Fitters tighten a tube clamp with two of these nuts, by hand and without a tool.

- Thread: M8. The bolt stands 12.9 mm out of the washer, which is 15 mm across with an 8.4 mm bore.
- Clamping force wanted: 3 kN.
- A press frame comes down beside the nut and must clear it at any angle of the nut. Up to 7.4 mm above the washer, the room is 8 mm in radius. From there it widens at 45°.
- Bare, often cold hands; damp surroundings.
- Our forging dies part in one flat plane.
- 10,000 a year.

The force calls for long wings: 0.2 × 8 mm × 3000 N = 4.8 N m. With a span of 40 mm, thumb and finger press in hollows 11.5 mm from the axis, so each must give 4.8 N m / 23 mm = 209 N. A strong thumb gives about 100 N, which clamps with only 1.4 kN.

So the wings span 65 mm and their hollows lie 24 mm from the axis, which makes the nut 47 mm tall. That brings the push to 4.8 N m / 48 mm = 100 N, all that a strong thumb gives, and cold hands give less. So the thread and bearing face are also greased at assembly, and again whenever the nut turns dry: with 0.15 in place of 0.2 the nut takes 3.6 N m, and 3.6 N m / 48 mm = 75 N, still a hard twist.

The frame decides where the wings may spread. The base is a bead 15 mm across, inside the 8 mm radius. The wings lean out at 40° from the axis, a little steeper than the room's 45°, and reach full span well above the frame.

The hub is 17 mm long, so it covers the bolt's end. The wings are 5.5 mm thick with round edges and a shallow hollow in each face for the thumb.

This shape is forged in C45 with the wings in the parting plane and 5° of draft. Stock on the bearing face is milled off, then the nut is drilled, tapped, tumbled and chromed.

The part in FreeCAD (millimetres):

```python
"""Wing nut."""

import FreeCAD as App
import Part
from FreeCAD import Vector
from math import atan, cos, radians, sin, sqrt, tan

DRAFT = 5  # forgings, from the parting
BOLT_D = 8
BEAD_D, BEAD_Z, BEAD_R = 15, 1.8, 2.5
NUT_D, NUT_TOP_D, NUT_H = 12.5, 12, 17
WING_T, WING_EDGE_R, NUT_EDGE_R = 5.5, 2.4, 1.5
WING_X, WING_Z, WING_R = 25, 39.9, 7.5  # the round of each tip
WING_LEAN, WING_ROOT_R, WING_BLEND = 40, 4, 1.5
WING_BACK_LEAN, NOTCH_Z, NOTCH_R = 35, 20, 5  # the edge toward the axis leans less, so each wing widens to its tip
DISH_X, DISH_Z, DISH_LEAN, DISH_DEPTH, DISH_RADII = 24, 37.9, 30, 0.4, (6, 2, 10)  # an oval hollow for the thumb in each face
NUT_STOCK = 2  # forged on the bearing face
NUT_MOUTH = 8.6


def line(a, b):
    return Part.LineSegment(a, b).toShape()


def arc(a, b, c):
    return Part.Arc(a, b, c).toShape()


def seam_edges(body, a, b):
    """The edges of a forging's quarter where a meets b, in neither plane of symmetry."""

    def on_seam(edge):
        p = edge.valueAt((edge.FirstParameter + edge.LastParameter) / 2)
        v = Part.Vertex(p)
        return p.x > 0.01 and p.y > 0.01 and all(s.distToShape(v)[0] < 1e-3 for s in (a, b))

    return [edge for edge in body.Edges if on_seam(edge)]


def wing_outline(y):
    """One wing's outline at a distance y from the parting, closed along the axis."""
    inset = y * tan(radians(DRAFT))
    wing_r, root_r, notch_r = WING_R - inset, WING_ROOT_R - inset, NOTCH_R + inset
    lean, back = radians(WING_LEAN), radians(WING_BACK_LEAN)
    root_z = WING_Z - WING_X / tan(lean) - (wing_r - root_r) / sin(lean)
    root_start = Vector(0, y, root_z - root_r)
    root_angle = (radians(90) + lean) / 2
    root_mid = Vector(root_r * cos(root_angle), y, root_z - root_r * sin(root_angle))
    root = Vector(root_r * cos(lean), y, root_z - root_r * sin(lean))
    tip = Vector(WING_X + wing_r * cos(lean), y, WING_Z - wing_r * sin(lean))
    tip_mid = Vector(WING_X, y, WING_Z + wing_r)
    tip_back = Vector(WING_X - wing_r * cos(back), y, WING_Z + wing_r * sin(back))
    bend_x = notch_r + wing_r  # the round from the notch into the leaning edge
    bend_z = WING_Z - (WING_X - bend_x) / tan(back)
    bend = Vector(bend_x - wing_r * cos(back), y, bend_z + wing_r * sin(back))
    bend_mid = Vector(bend_x - wing_r * cos(back / 2), y, bend_z + wing_r * sin(back / 2))
    bend_end = Vector(notch_r, y, bend_z)
    notch = Vector(notch_r, y, NOTCH_Z)
    notch_mid = Vector(notch_r * sin(radians(45)), y, NOTCH_Z - notch_r * cos(radians(45)))
    notch_end = Vector(0, y, NOTCH_Z - notch_r)
    return Part.Wire([
        arc(root_start, root_mid, root),
        line(root, tip),
        arc(tip, tip_mid, tip_back),
        line(tip_back, bend),
        arc(bend, bend_mid, bend_end),
        line(bend_end, notch),
        arc(notch, notch_mid, notch_end),
        line(notch_end, root_start),
    ])


def hub_profile():
    """Half the hub's section, with its bead and rounds."""
    top_z = NUT_H + 0.1
    side = atan((NUT_D - NUT_TOP_D) / 2 / top_z)
    out, up = Vector(cos(side), 0, sin(side)), Vector(-sin(side), 0, cos(side))

    bead = Vector(BEAD_D / 2 - BEAD_R, 0, BEAD_Z)
    bead_start = Vector(NUT_D / 2, 0, BEAD_Z - sqrt(BEAD_R**2 - (NUT_D / 2 - bead.x) ** 2))
    bead_mid = Vector(BEAD_D / 2, 0, BEAD_Z)

    # the round from the bead into the side
    across = NUT_EDGE_R - (bead - Vector(NUT_D / 2, 0, 0)).dot(out)
    neck = bead + out * across + up * sqrt((BEAD_R + NUT_EDGE_R) ** 2 - across**2)
    neck_start = bead + (neck - bead) * (BEAD_R / (BEAD_R + NUT_EDGE_R))
    neck_end = neck - out * NUT_EDGE_R
    neck_mid = neck + ((neck_start - neck) + (neck_end - neck)).normalize() * NUT_EDGE_R

    # the round at the top
    rim_z = top_z - NUT_EDGE_R
    rim = Vector(NUT_D / 2 - (NUT_EDGE_R + rim_z * sin(side)) / cos(side), 0, rim_z)
    rim_start = rim + out * NUT_EDGE_R
    rim_mid = rim + (out + Vector(0, 0, 1)).normalize() * NUT_EDGE_R
    rim_end = Vector(rim.x, 0, top_z)

    bottom, bottom_edge = Vector(0, 0, -BEAD_D), Vector(NUT_D / 2, 0, -BEAD_D)
    top = Vector(0, 0, top_z)
    return Part.Face(Part.Wire([
        line(bottom, bottom_edge),
        line(bottom_edge, bead_start),
        arc(bead_start, bead_mid, neck_start),
        arc(neck_start, neck_mid, neck_end),
        line(neck_end, rim_start),
        arc(rim_start, rim_mid, rim_end),
        line(rim_end, top),
        line(top, bottom),
    ]))


def wing_nut_forging():
    """A quarter, mirrored about the axis and the parting."""
    wing = Part.makeLoft([wing_outline(0), wing_outline(WING_T / 2)], True, True)
    wing = wing.makeFillet(WING_EDGE_R, [
        e for e in wing.Edges
        if e.CenterOfMass.y > WING_T / 2 - 0.01 and e.CenterOfMass.x > 0.01
    ])

    draft = BEAD_D * tan(radians(DRAFT))
    length = Part.Face(Part.makePolygon([  # drafts both ends of the hub
        Vector(-BEAD_D, 0, -NUT_STOCK),
        Vector(-BEAD_D, BEAD_D, -NUT_STOCK + draft),
        Vector(-BEAD_D, BEAD_D, NUT_H - draft),
        Vector(-BEAD_D, 0, NUT_H),
        Vector(-BEAD_D, 0, -NUT_STOCK),
    ])).extrude(Vector(2 * BEAD_D, 0, 0))
    hub = hub_profile().revolve(Vector(0, 0, 0), Vector(0, 0, 1), 90)
    hub = hub.common(length).removeSplitter()

    nut = hub.fuse(wing).removeSplitter()
    nut = nut.makeFillet(WING_BLEND, seam_edges(nut, hub, wing))

    rx, ry, rz = DISH_RADII
    stretch = App.Matrix()
    stretch.scale(Vector(ry, rx, rz))
    dish = Part.makeSphere(1).transformGeometry(stretch)
    dish.rotate(Vector(0, 0, 0), Vector(0, 0, 1), -90)
    dish.rotate(Vector(0, 0, 0), Vector(0, 1, 0), DISH_LEAN)
    dish.translate(Vector(DISH_X, WING_T / 2 - DISH_DEPTH + ry, DISH_Z))
    nut = nut.cut(dish).removeSplitter()

    for normal in (Vector(1, 0, 0), Vector(0, 1, 0)):
        nut = nut.fuse(nut.mirror(Vector(0, 0, 0), normal)).removeSplitter()
    return nut


def make_wing_nut():
    stock = Part.makeBox(2 * BEAD_D, 2 * BEAD_D, BEAD_D, Vector(-BEAD_D, -BEAD_D, -BEAD_D))
    bore = Part.makeCylinder(BOLT_D / 2, 2 * NUT_H)
    mouth = Part.makeCone(NUT_MOUTH / 2, 0, NUT_MOUTH / 2)
    return wing_nut_forging().cut(stock).cut(bore).cut(mouth).removeSplitter()


result = make_wing_nut()
Part.show(result)
```
